Two of these grip a table tennis ball from left and right and fling it out.

- The wheels' axes are 68 mm apart. The ball is 40 mm in diameter, weighs 2.7 g and should be squeezed by about 1 mm in all.
- The tyre sits on a polypropylene hub. Its rim is 21.5 mm in diameter and 11 mm wide, and swells by 0.16 mm toward the middle.
- From 5.9 to 7.1 mm above the rim's lower edge, the hub has a ring of 24 mm inside and 26 mm outside diameter, tied to the rim by ten arms 2 mm wide, with open gaps between them.
- Speed: 11,200 rpm. It must not creep, lift or come off.
- A fixed housing lies 1 mm below the rim's lower edge.
- The tread must run true to the shaft's bore.
- 6,000 a year, indoors, in children's reach.

The squeeze fixes the diameter: 68 - 40 + 1 = 29 mm. The width is the rim's own 11 mm, which keeps the tyre off the housing.

At 11,200 rpm some 3 g of rubber pulls on the rim with about 0.07 MPa. I don't leave that to a stretched fit. The tyre is TPE of 65 Shore A, injected round the hub, where it welds to the polypropylene and fills the gaps of the ring. The hub stands on a pin in its bore, so the tread comes out true to the shaft.

Shoulders are rounded to 2 mm. Three grooves, 0.5 wide and 0.3 deep, run round the tread. The mould parts in the middle one, which keeps flash off the surface that grips, and they are shallow enough to strip from the steel. Each shoulder has thirty notches 0.5 mm deep, set half a pitch apart from the other side's. Over the ring at least 1.2 mm of rubber remains.

The model, in CadQuery:

```python
"""Tyre."""

import cadquery as cq

SHEET = 2
FOOT_H = 15
POST_H = 30
LOWER_TOP = FOOT_H + SHEET
UPPER_Z = LOWER_TOP + POST_H
UPPER_TOP = UPPER_Z + SHEET
SHAFT_OUT = 8.1
HOLDER_H = 19
HOLDER_ROOF = 1.2
MOTOR_Z = UPPER_TOP + HOLDER_H - HOLDER_ROOF
WHEEL_Z = UPPER_TOP + HOLDER_H + 1
TYRE_D, TYRE_W, SHOULDER_R = 29, 11, 2
NOTCHES, NOTCH_W, NOTCH_L, NOTCH_DEPTH = 30, 0.6, 3, 0.5
GROOVES, GROOVE_PITCH, GROOVE_W, GROOVE_DEPTH = 3, 1.6, 0.5, 0.3
RIM_D = 21.5
WEB_Z = MOTOR_Z + SHAFT_OUT - WHEEL_Z  # the shaft's end stops on the web
RIM_LEAN = 0.08  # draft of the rim, from the web to either end
RING_D, RING_BORE, RING_T, RING_ARMS, RING_ARM_W = 26, 24, 1.2, 10, 2


def key_ring():
    """The slotted ring round the hub's rim, in line with its web."""
    return (
        cq.Workplane("XY", origin=(0, 0, WEB_Z))
        .circle(RING_D / 2)
        .circle(RING_BORE / 2)
        .extrude(RING_T)
        .polarArray((RIM_D + RING_BORE) / 4, 0, 360, RING_ARMS)
        .rect(RING_D / 2 - RIM_D / 2, RING_ARM_W)
        .extrude(RING_T)
    )


tread = TYRE_D / 2
tyre = (
    cq.Workplane("XZ")
    .moveTo(RIM_D / 2, 0)
    .lineTo(tread - SHOULDER_R, 0)
    .tangentArcPoint((tread, SHOULDER_R), relative=False)
    .lineTo(tread, TYRE_W - SHOULDER_R)
    .tangentArcPoint((tread - SHOULDER_R, TYRE_W), relative=False)
    .lineTo(RIM_D / 2, TYRE_W)
    .lineTo(RIM_D / 2 + RIM_LEAN, WEB_Z + RING_T)
    .lineTo(RIM_D / 2 + RIM_LEAN, WEB_Z)
    .close()
    .revolve(360, (0, 0, 0), (0, 1, 0))
)
grooves = (
    cq.Workplane("XZ", origin=(tread, 0, TYRE_W / 2))
    .rarray(1, GROOVE_PITCH, 1, GROOVES)
    .rect(2 * GROOVE_DEPTH, GROOVE_W)
    .revolve(360, (-tread, 0, 0), (-tread, 1, 0))
)
tyre = tyre.cut(grooves).cut(key_ring())

# Notches in both shoulders, half a pitch apart
for z, start in ((0, 0), (TYRE_W, 180 / NOTCHES)):
    notches = (
        cq.Workplane("XY", origin=(0, 0, z))
        .polarArray(tread, start, 360, NOTCHES)
        .box(2 * NOTCH_DEPTH, NOTCH_W, 2 * NOTCH_L, combine=False)
    )
    tyre = tyre.cut(notches)

result = tyre
```
